The output shaft of a solar wing drive turns in two angular bearings, side by side in an aluminium housing. Something must keep their outer rings from leaving the seat.

Datum: the housing's inner face, z = 0, on the shaft's axis; z points into the gearbox.

- Bearings: 50 × 66 × 8 mm each. The pair fills its seat flush to z = 0.
- Housing: four M3 threads, 9 mm deep, at radius 38, every 90 degrees.
- A gear's hub, 60 mm across, turns inside this part and presses on the inner ring. The gear's disc starts at z = 10.
- Axial load at launch: 5 kg of shaft and fittings at 8 g, about 400 N.
- Vacuum; greased.
- Two a year.

This is a flat ring, laser-cut from 3 mm stainless 304. It needs no bends and no turning, since nothing centres on it.

The bore has little freedom. It must clear the turning 60 mm hub and still overlap the 66 mm outer ring. At 61 mm it leaves 0.5 mm round the hub and covers 2.5 mm of the bearing all round.

The outside is 86 mm, which puts 3.3 mm of metal beyond the 3.4 mm screw holes at radius 38. The 400 N comes to 100 N a screw, and it acts only about 6 mm inside the screw circle, so 3 mm of steel is ample.

With 3 mm screw heads on top, the stack ends at z = 6, 4 mm short of the gear.

The model, in build123d:

```python
"""Bearing retainer."""

from math import cos, radians, sin
from build123d import *

CLEAR = {2.5: 2.9, 3: 3.4, 4: 4.5, 5: 5.5, 6: 6.6, 8: 9, 12: 13.5}  # clearance holes, ISO 273


def around(radius, *angles, centre=(0, 0)):
    return [(centre[0] + radius * cos(radians(a)), centre[1] + radius * sin(radians(a))) for a in angles]


def evenly(radius, count, first=0, centre=(0, 0)):
    return around(radius, *(first + 360 * k / count for k in range(count)), centre=centre)


RETAINER_SCREWS = evenly(38, 4)
CUT = Mode.SUBTRACT


def rounds(d, z0, z1, spots=((0, 0),), mode=Mode.ADD):
    with Locations(*[(x, y, (z0 + z1) / 2) for x, y in spots]):
        Cylinder(d / 2, abs(z1 - z0), mode=mode)


def holes(d, z0, z1, spots=((0, 0),)):
    rounds(d, z0, z1, spots, CUT)


def tube(d, wall, length):
    with BuildPart() as stock:
        rounds(d, 0, length)
        holes(d - 2 * wall, 0, length)
    return stock.part


with BuildPart() as ring:
    add(tube(86, 12.5, 3))
    holes(CLEAR[3], 0, 3, RETAINER_SCREWS)

result = ring.part
```
